Each cutting motor of our mower stands upright on the deck, in rain and wet clippings, and needs a tight cover that also takes away its heat. Loss is 12.5 W.

From the deck's top: the motor is 52 mm across and 48 high. A plug of 14 x 10 mm stands on it up to 60 mm, and its 7 mm lead leaves upward through a slit grommet that needs a 20 mm hole in a wall of about 2 mm. A ring-shaped gap pad, 32 to 48 mm across and 2 mm thick, lies on the motor's end, conducts 3 W/m K and works squeezed to 1.5. An O-ring 63 x 2 seals on the deck. Four 2.9 mm screws stand at 31.4 mm fore and aft and 26.4 mm to the sides of the axis.

Toward the mower's outside, 39 mm from the axis is free. We need 10,000 a year.

Heat decides the material. Through the pad's ring of 1,005 mm², a plastic wall of 2.2 mm at 0.3 W/m K would alone add 7.3 K/W, or 91 K at 12.5 W. Aluminium adds almost nothing, and at 10,000 a year die casting pays for its tool. The pad itself costs about 6 K.

The wall is 2.2 mm, and 2.4 to 2.8 between the fins. A shoulder at 49.5 mm presses on the pad, and over it a narrower turret goes up to 70 mm to clear the plug and hold the grommet. Twenty upright fins shed the heat to the air. They stand along the draw, with draft, so the die needs no slides. In still air the cover's outside, about 0.021 m², sheds some 10 W/m² K, so 12.5 W warms it by 60 K. With the pad I estimate a rise of 66 K in all, still to be tested. On a day of 35 °C the motor's end would reach about 100 °C, and the motor's maker must allow that before the die is cut.

The flange has a radius of 37 mm, inside the free 39, with a groove 1.5 mm deep for the O-ring and an ear at each screw. Paint protects the casting from wet grass.

CAD program (FreeCAD, mm):

```python
"""Motor cover."""

import math

import FreeCAD as App
import Part
from FreeCAD import Vector

DRAFT = 1.5
SMALL_CLEAR = 3.4
DISC_X = 216
GROMMET_HOLE = 20
MOTOR_H = 48
GAP_PAD = (2, 1.5)
COVER_WALL = 2.2
COVER_TOP = MOTOR_H + 22
COVER_EARS = [41 * math.cos(math.radians(40)), 41 * math.sin(math.radians(40))]


def tan(degrees):
    return math.tan(math.radians(degrees))


def polar(radius, degrees):
    return radius * math.cos(math.radians(degrees)), radius * math.sin(math.radians(degrees))


def oblong(x0, x1, y0, y1, radius=0):
    return [(x0, y0, radius), (x1, y0, radius), (x1, y1, radius), (x0, y1, radius)]


def outline(points, z=0, grow=0):
    """A closed wire through corners (x, y) or (x, y, radius), moved outward by grow."""
    spots = [Vector(p[0], p[1], z) for p in points]
    hand = math.copysign(1, sum(a.cross(b).z for a, b in zip(spots, spots[1:] + spots[:1])))
    corners = []
    for k, spot in enumerate(spots):
        come = (spot - spots[k - 1]).normalize()
        go = (spots[(k + 1) % len(spots)] - spot).normalize()
        turn = math.atan2(come.cross(go).z, come.dot(go))
        out = Vector(come.y + go.y, -come.x - go.x, 0).normalize() * hand
        spot = spot + out * (grow / math.cos(turn / 2))
        radius = points[k][2] if len(points[k]) > 2 else 0
        if radius:
            convex = math.copysign(1, turn * hand)
            radius = max(radius + convex * grow, 0.25)
            reach = radius * abs(math.tan(turn / 2))
            middle = spot - out * (convex * radius * (1 / math.cos(turn / 2) - 1))
            corners.append((spot - come * reach, middle, spot + go * reach))
        else:
            corners.append((spot,))
    edges = []
    for corner, following in zip(corners, corners[1:] + corners[:1]):
        if len(corner) > 1:
            edges.append(Part.Arc(*corner).toShape())
        if (corner[-1] - following[0]).Length > 1e-6:
            edges.append(Part.LineSegment(corner[-1], following[0]).toShape())
    return Part.Wire(edges)


def prism(points, z0, z1, draft):
    """An outline drawn from z0 to z1; with draft it narrows on the way."""
    return Part.makeLoft([outline(points, z0), outline(points, z1, -abs(z1 - z0) * tan(draft))], True, True)


def turned(points):
    """A profile (radius, z) revolved about an upright axis."""
    profile = Part.Face(outline(points))
    profile.rotate(Vector(0, 0, 0), Vector(1, 0, 0), 90)
    return profile.revolve(Vector(0, 0, 0), Vector(0, 0, 1), 360)


def slot(a, b, width):
    a, b = Vector(*a, 0), Vector(*b, 0)
    along = (b - a).normalize() * (width / 2)
    side = Vector(-along.y, along.x, 0)
    return [(p.x, p.y, width / 2 - 0.05) for p in (a - along - side, b + along - side, b + along + side, a - along + side)]


def cover_ears(y):
    return [(DISC_X + i * COVER_EARS[0], y + j * COVER_EARS[1]) for i in (1, -1) for j in (1, -1)]


def motor_room(grow=0):
    """The inside of a motor cover, with a turret over the motor's plug."""
    shoulder, top = MOTOR_H + GAP_PAD[1] + grow, COVER_TOP - COVER_WALL + grow
    return turned([(0, 0), (29.1 + grow, 0), (27.8 + grow, shoulder, 2 + grow), (14.2 + grow, shoulder, 3 - grow), (13.4 + grow, top, 0.8 + grow), (0, top)])


FINS, FIN = 20, [(31.6, -3.2, 1), (36, -2.6, 1.2), (36, 2.6, 1.2), (31.6, 3.2, 1)]  # radius, angle and rounding of each corner

cover = motor_room(COVER_WALL).fuse(turned([(0, 0), (37, 0), (36.8, 4.4, 0.8), (0, 4.4)])).removeSplitter()
ears = [prism(slot((0.6 * (x - DISC_X), 0.6 * y), (x - DISC_X, y), 11), 0, 3.4, 3) for x, y in cover_ears(0)]
cover = cover.multiFuse(ears).removeSplitter()
cover = cover.fuse(prism(oblong(30, 37.3, -8.5, 8.5, 1), 0, 3, DRAFT)).removeSplitter()  # a flat for the gate
fins = prism([(*polar(r, 360 / FINS * (k + 0.5) + a), bend) for k in range(FINS) for r, a, bend in FIN], 4, MOTOR_H - 2, 1)
cover = cover.fuse(fins).removeSplitter()

cover = cover.cut(motor_room())
cover = cover.cut(turned([(31.4, 0), (31.5, 1.5), (34.1, 1.5), (34.2, 0)]))
for x, y in cover_ears(0):
    cover = cover.cut(Part.makeCylinder(SMALL_CLEAR / 2, COVER_TOP + 2, Vector(x - DISC_X, y, -1)))
cover = cover.cut(Part.makeCylinder(GROMMET_HOLE / 2, COVER_TOP + 2, Vector(0, 0, -1)))

result = cover.removeSplitter()
Part.show(result)
```
